One end of a pool robot's front brush only has to run in a bearing; the other end is driven. Please design the piece that joins the idle end to its bearing.

The brush core is a 40 x 2 mm plastic tube. From its end a 6 mm slot runs 9 mm in, to a 6.8 mm hole. Measured outward from the tube's end, the fixed plain bearing reaches from 3.2 to 26 mm. Its bore narrows from 16.5 to 16.1 mm on the way out. A wall follows at 31.4 mm.

The brush turns at 135 rpm in chlorinated water, which is the only lubricant. If a fin snags near this end while the motor stalls, the bearing sees 3 N m / 40.6 mm = 74 N. The roller must not trap air, or the nose floats. 40,000 a year.

The part is a plug, a flange and a journal in one moulding of glass-filled PP, which is stiff and stands pool water.

The plug goes 22 mm into the tube and is 35.7 mm across at the flange, with a tapered lead. A key with a round head snaps into the tube's slot and hole, so the piece can be pushed in by hand and stays there during assembly. The 46 mm flange is 2.6 mm thick and stays 0.6 mm clear of the bearing.

The journal tapers from 16.2 to 15.8 mm for draft, in step with the bearing's bore, and keeps about 0.3 mm of play across. It ends 27.8 mm from the tube, clear of the wall. An 11 mm core leaves 2.6 to 2.7 mm of wall. The snag gives 74 x 12 / 330 = 2.7 MPa of bending at the flange.

Two slots through the flange let the tube flood and drain.

The model, in build123d:

```python
"""Brush idle adapter. z runs outward along the brush's axis from its middle, so the tube ends at z = 130."""

from math import acos, radians, sin, tan
from build123d import *

DRAFT = 0.7
SCREWS = {2.9: (2.3, 3.3, 6.4), 3.5: (2.8, 3.9, 7.6), 4.2: (3.3, 4.6, 8.6)}  # thread-forming screws: pilot, clearance hole, boss
PINION_SEAT = 171
BRUSH_STUB, BRUSH_FLAT, BRUSH_STUB_END = 12.6, 5.4, 181  # stub of the driven end's piece, left out here
BRUSH_HALF = 130
TUBE_D, TUBE_WALL, KEY_W, KEY_DEPTH, KEY_HOLE = 40, 2, 6, 9, 6.8  # 40 mm PVC pipe
BRUSH_JOURNAL = 16
HOLDER_OUT = 157
SUB = Mode.SUBTRACT


def outline(corners, z=0):
    """A closed wire through corners (x, y) or (x, y, radius)."""
    spots = [Vector(c[0], c[1], z) for c in corners]
    bends = []
    for k, (corner, p) in enumerate(zip(corners, spots)):
        a, b = (spots[k - 1] - p).normalized(), (spots[(k + 1) % len(spots)] - p).normalized()
        r, half = (corner[2] if len(corner) > 2 else 0), acos(max(-1, min(1, a.dot(b)))) / 2
        bends.append([p + a * (r / tan(half)), p + (a + b).normalized() * (r / sin(half) - r), p + b * (r / tan(half))] if r else [p])
    edges = []
    for bend, after in zip(bends, bends[1:] + bends[:1]):
        edges += [Edge.make_three_point_arc(*bend)] if len(bend) == 3 else []
        edges.append(Edge.make_line(bend[-1], after[0]))
    return Wire(edges)


def grown(corners, by):
    """The corners of an outline moved outward; the radii follow."""
    spots = [Vector(c[0], c[1]) for c in corners]
    way = 1 if sum(p.cross(q).Z for p, q in zip(spots, spots[1:] + spots[:1])) > 0 else -1
    moved = []
    for k, (corner, p) in enumerate(zip(corners, spots)):
        a, b = (p - spots[k - 1]).normalized(), (spots[(k + 1) % len(spots)] - p).normalized()
        q = p + Vector(a.Y + b.Y, -a.X - b.X) * (way * by / (1 + a.dot(b)))
        r = corner[2] if len(corner) > 2 else 0
        moved.append((q.X, q.Y, r and max(r + (by if a.cross(b).Z * way > 0 else -by), 0.3)))
    return moved


def oblong(x0, x1, y0, y1, r=0):
    return [(x0, y0, r), (x1, y0, r), (x1, y1, r), (x0, y1, r)]


def prism(corners, z0, z1, draft=DRAFT, on=Plane.XY):
    """The outline at z0, drawn to z1 and narrowing by the draft (negative: widening)."""
    if not draft:
        return on * Solid.extrude(Face(outline(corners, z0)), (0, 0, z1 - z0))
    return on * Solid.make_loft([outline(corners, z0), outline(grown(corners, -abs(z1 - z0) * tan(radians(draft))), z1)], ruled=True)


def turned(profile, x=0, y=0, on=Plane.XY):
    """A profile of (radius, z) revolved about the axis through x, y."""
    return on * (Pos(x, y) * Solid.revolve(Face(Wire.make_polygon([(r, 0, z) for r, z in profile])), 360, Axis.Z))


def peg(d, z0, z1, x=0, y=0, draft=DRAFT, on=Plane.XY, lead=0):
    """A round boss or core pin, d across at z0, with a lead-in chamfer at z1."""
    r, way = d / 2 - abs(z1 - z0) * tan(radians(draft)), 1 if z1 > z0 else -1
    tip = [(r, z1 - way * lead), (r - lead, z1)] if lead else [(r, z1)]
    return turned([(0, z0), (d / 2, z0), *tip, (0, z1)], x, y, on)


def pilot(size, z0, z1, x=0, y=0, on=Plane.XY):
    """The cored hole of a thread-forming screw, its mouth at z0."""
    r, way = SCREWS[size][0] / 2, 1 if z1 > z0 else -1
    return turned([(0, z0 - way * 0.1), (r + 0.5, z0 - way * 0.1), (r, z0 + way * 0.4), (r - 0.0095 * abs(z1 - z0), z1), (0, z1)], x, y, on)


def paired(*solids):
    """Features of one side, and their mirror images."""
    return [s for solid in solids for s in (solid, solid.mirror(Plane.XZ))]


def plug_vents():
    """They let the tube flood and drain, so that it holds no air."""
    return paired(prism(oblong(-1.5, 1.5, 14.8, 19.6), BRUSH_HALF - 3, BRUSH_HALF + 3, -DRAFT))


def roller_plug():
    """The end that is pushed into a roller tube, with its flange and the key whose head snaps into the tube's keyhole."""
    r, end, top = TUBE_D / 2 - TUBE_WALL - 0.15, BRUSH_HALF, TUBE_D / 2 - 0.8
    plug = turned([(0, end - 22), (r - 1, end - 22), (r - 0.25, end - 21), (r, end), (23, end), (23, end + 2.6), (0, end + 2.6)])
    key = prism(oblong(0.1 - KEY_W / 2, KEY_W / 2 - 0.1, end - KEY_DEPTH, end + 1), r - 1, top, 0, Plane.YZ)
    return plug + key + peg(KEY_HOLE - 0.15, r - 1, top, 0, end - KEY_DEPTH, 0, Plane.YZ) - [peg(2 * r - 5.2, end - 22, end), *plug_vents()]


def d_shaft(d, flat, z0, z1, draft=0, flats=1):
    """A round with a flat on +x; a second one lies opposite."""
    return peg(d, z0, z1, draft=draft) & prism(oblong(-flat if flats == 2 else -d, flat, -d, d), z0, z1, draft)


driven = False

r, end = BRUSH_JOURNAL / 2, PINION_SEAT - 0.1 if driven else HOLDER_OUT + 0.8
with BuildPart() as adapter:
    add(roller_plug())
    add(peg(2 * r + 0.24, BRUSH_HALF + 1, end, draft=0.52, lead=0.5))
    add(peg(2 * r - 5, BRUSH_HALF - 1, end - 3), mode=SUB)
    if driven:
        add(d_shaft(BRUSH_STUB, BRUSH_FLAT, end, BRUSH_STUB_END, 0.5, 2))
        add(pilot(4.2, BRUSH_STUB_END, end - 1.5), mode=SUB)

result = adapter.part
```
